- Closes the outer end of a mobile robot's front deck and stays there, with the arm on it, when the service lid is removed.
- Datum: steering pivot at x = y = 0, y toward the body's end.
- Body's outline: corners at (±270, 484) and (±160, 524).
- Lid: ends at y = 395.5, and at a radius of 54 mm round the arm's foot. Its top is 5 mm above the deck frame; both tops must be level.
- Arm's foot: 107 mm in diameter, centred at (154, 428). Four M5 bolts on a 94 mm circle, at 45° to the axes, go down into the frame. Cables come up within a 70 mm circle.
- A 10 mm mounting strip lies on top. M5 screws at (±238, 410) and (±238, 462) reach the frame. Four more, at y = 436 and x = 52, -11, -74 and -137, have no frame below them.
- Load: 120 N m tilting the foot at peak. Outdoor damp. 30 a year.

The lid's top is 5 mm above the frame, so 5 mm sheet lies level with it and needs no packing. I use 5052 aluminium, laser-cut, chamfered along the upper edges and anodised.

The arm must not hang on this plate. Its bolts stand 66 mm apart, so 120 N m pulls each of the two on one side with 120 / (2 x 0.0665) = 900 N. They pass through 5.5 mm clearance holes into the frame, and the plate is only clamped between strip and frame. The same holds for the strip's four outer screws.

The middle four have nothing below, so I tap M5 through the plate itself: 5 mm gives six turns, enough to hold the strip down.

The inner edge is at y = 396. A lobe of 53.5 mm radius carries the whole foot and leaves 0.5 mm to the lid. A 70 mm hole lets the cables up.

CAD program (OpenSCAD, mm):

```openscad
// Front deck plate. The fixed end of the deck: strip and arm are clamped through it to the frame, and stay when the lid comes off.

$fn = 180;

DECK_X = 270;
END_Y = 524;
TUB_X = 160;
TAPER = 20;  // degrees between the x axis and the slanting ends of the deck's outline
LID_T = 3;
SEAT_T = 2;
PLATE_T = LID_T + SEAT_T;
ARM_HOLE = 70;
STRIP_Y0 = 396;
STRIP_SCREWS = [for (side = [1, -1], y = [410, 462]) [side * 238, y]];
ROW_SCREWS = [for (k = [0:3]) [52 - 63 * k, 436]];
ARM_AT = [154, 428];
ARM_PCD = 94;
ARM_BOLT_ANGLES = [45, 135, 225, 315];
FOOT_R = 53.5;
SCREW_D = 5;
SCREW_CLEAR = 5.5;
CORNER_R = 1;
eps = 0.5;

function polar(r, a) = r * [cos(a), sin(a)];

function ear_y(x, inset = 0) = END_Y - (x - TUB_X) * tan(TAPER) - inset / cos(TAPER);

function arm_bolts(at = [0, 0]) = [for (a = ARM_BOLT_ANGLES) at + polar(ARM_PCD / 2, a)];

// Holes through the plate. A tapped hole is drawn at its major diameter.
module drill(points, d) {
    for (at = points)
        translate([at[0], at[1], -eps])
            cylinder(d = d, h = PLATE_T + 2 * eps);
}

// The end of the deck, from the strip's edge outward.
module deck_outline(corner) {
    x = DECK_X - corner;
    top_r = 4 * corner;
    hull() {
        translate([-DECK_X, STRIP_Y0])
            square([2 * DECK_X, 1]);
        for (side = [1, -1]) {
            translate([side * x, ear_y(x, corner)])
                circle(r = corner);
            translate([side * (TUB_X - top_r * tan(TAPER / 2)), END_Y - top_r])
                circle(r = top_r);
        }
    }
}

difference() {
    linear_extrude(PLATE_T)
        union() {
            deck_outline(CORNER_R);
            translate(ARM_AT)
                circle(r = FOOT_R);
        }
    drill([ARM_AT], ARM_HOLE);
    drill(concat(STRIP_SCREWS, arm_bolts(ARM_AT)), SCREW_CLEAR);
    drill(ROW_SCREWS, SCREW_D);
}
```
